A belt tensioner lifts the top run of a rubber track on free-running rollers. Design the fixed axle for one roller. It stands out from a sliding bar with nothing to support its far end.

Measure from the bar's face:
- The bar is 8 mm thick, with a 5.5 mm hole behind the axle.
- From 0 to 6 mm the axle passes through a 12.5 mm wide slot in a plate.
- The roller covers 36 to 69 mm and turns on two 6800 bearings (10 mm bore, 5 mm wide), at 36–41 and 60.5–65.5 mm.
- A gear case begins at 70 mm, so whatever retains the outer bearing has to stay inside the roller.

At peak drive the belt presses down with about 70 N at 52.5 mm. The place is wet and gritty. Yearly need: 48.

This is a cantilever, so the root decides the diameter. The slot lets through 12 mm, and I keep that as far as the roller. The moment at the bar is 70 × 52.5 = 3.7 N m. Allowing for the threaded hole, that gives about 22 MPa.

At 36 mm the axle steps down to 10 mm for the bearings, and the step locates the first one. The axle ends at 65.7 mm, 0.2 mm beyond the outer bearing. A washer and a low screw head then fit inside the roller, clear of the gear case.

That 0.2 mm is the bearings' end play. Only the roller's shoulders, 19.5 mm apart, keep them apart, and together they take up 5 + 19.5 + 5 = 29.5 mm. On a seat of just that length, a slightly long roller would let the screw squeeze the balls. The seat is therefore 29.7 mm long, so that the washer tightens on the axle. With 1 mm of washer and 2.2 mm of head, the screw ends at 68.9 mm, still inside the roller.

Both ends are tapped: M5, 10 mm deep, toward the bar, and M4, 8 mm deep, at the roller. The flat inner end seats on the bar and carries the moment under the M5 screw's clamping force.

It is turned from 303 stainless, which cuts easily and needs no coating on the bearing seats in the wet.

The part in CadQuery (millimetres):

```python
"""Roller axle. It lies along z: the bar's face is at z = 50, and the roller's end points to +z."""

import cadquery as cq

MAIN_BELT_Y = 102.5
THREAD_PITCH = {2: 0.4, 2.5: 0.45, 3: 0.5, 4: 0.7, 5: 0.8, 6: 1}
LEAD_IN = 0.4
SPINE_Y = 50
ROLLER_L = 33
ROLLER_SUNK = 3.5
ROLLER_AXLE_D = 12
ROLLER_Y = (MAIN_BELT_Y - ROLLER_L / 2, MAIN_BELT_Y + ROLLER_L / 2)
END_PLAY = 0.2  # the washer tightens on the axle, not on the bearings


def tap(part, face, m, depth):
    """A blind thread, with its core hole three pitches deeper."""
    pitch = THREAD_PITCH[m]
    return part.faces(face).workplane().cboreHole(m - pitch, m, depth, depth + 3 * pitch)


ROLLER_END = ROLLER_Y[1] - ROLLER_SUNK + END_PLAY  # of the axle, whose screw lies inside the roller and clear of the gear case

axle = (
    cq.Workplane("XY", origin=(0, 0, SPINE_Y))
    .circle(ROLLER_AXLE_D / 2)
    .extrude(ROLLER_Y[0] - SPINE_Y)
    .edges("<Z")
    .chamfer(0.3)
    .faces(">Z")
    .workplane()
    .circle(5)
    .extrude(ROLLER_END - ROLLER_Y[0])
    .edges(">Z")
    .chamfer(LEAD_IN)
)
axle = tap(axle, "<Z", 5, 10)
axle = tap(axle, ">Z", 4, 8)

result = axle
```
